Four identical posts hold up the top of a medical cart's frame, so 800 are needed a year. Each stands between two horizontal steel plates, the lower 8 mm thick and the upper 6 mm, whose facing surfaces are 580 mm apart, on a grid of 300 × 280 mm, and is welded to both. Flat shelf rails are welded between front and rear posts, with their undersides 146, 271 and 401 mm above the lower plate. The posts together carry about 50 kg, a tipping moment of 160 N m from a robot arm and a sideways push of 120 N. The arm works on a patient, so sway counts for more than strength.

Sway decides the section. I take 30 × 30 × 2 square tube in S235, sawn to 580 mm. It welds readily, and its flat faces take the rails without fitting.

With both ends held rigidly by the plates, four posts under 120 N move less than 0.1 mm: 120 × 580³ / (4 × 12 × 210,000 × 27,200). Each end sees 120 × 580 / 8 = 8.7 N m, about 5 MPa. But the plates bend, the 6 mm one above most easily. With the top ends free to turn, the posts move four times as far, 0.34 mm, and each foot sees 17.4 N m, about 10 MPa; that is the sway to reckon with. The arm's moment adds 160 / 0.28 / 2 = 286 N along a post, little more than 1 MPa.

Both ends are closed by welding, so hot air would blow through the last bit of seam. A 4 mm hole in one face, 30 mm above the foot, lets it out.

CAD program (build123d, mm):

```python
"""Upright."""

from build123d import *

BASE_Z = 146
BASE_T = 8
UPRIGHT = (30, 2)
TOP_Z = 734
BASE_TOP = BASE_Z + BASE_T


def drill(places, diameter, depth, above=0.0):
    """Holes that run down the Z axis of each place."""
    with Locations(*[place * Pos(0, 0, (above - depth) / 2) for place in places]):
        Cylinder(diameter / 2, depth + above, mode=Mode.SUBTRACT)


def slab(width, length, radius, z0, z1, at=(0, 0), mode=Mode.ADD):
    with BuildSketch(Plane.XY.offset(z0)) as sketch:
        with Locations(at):
            RectangleRounded(width, length, radius)
    extrude(sketch.sketch, amount=z1 - z0, mode=mode)


WELD_VENT = Pos(0, UPRIGHT[0] / 2, 30) * Rot(-90, 0, 0)

size, wall = UPRIGHT
with BuildPart() as tube:
    slab(size, size, 2 * wall, 0, TOP_Z - BASE_TOP)
    slab(size - 2 * wall, size - 2 * wall, wall, 0, TOP_Z - BASE_TOP, mode=Mode.SUBTRACT)
    drill([WELD_VENT], 4, wall + 1)

result = tube.part
```
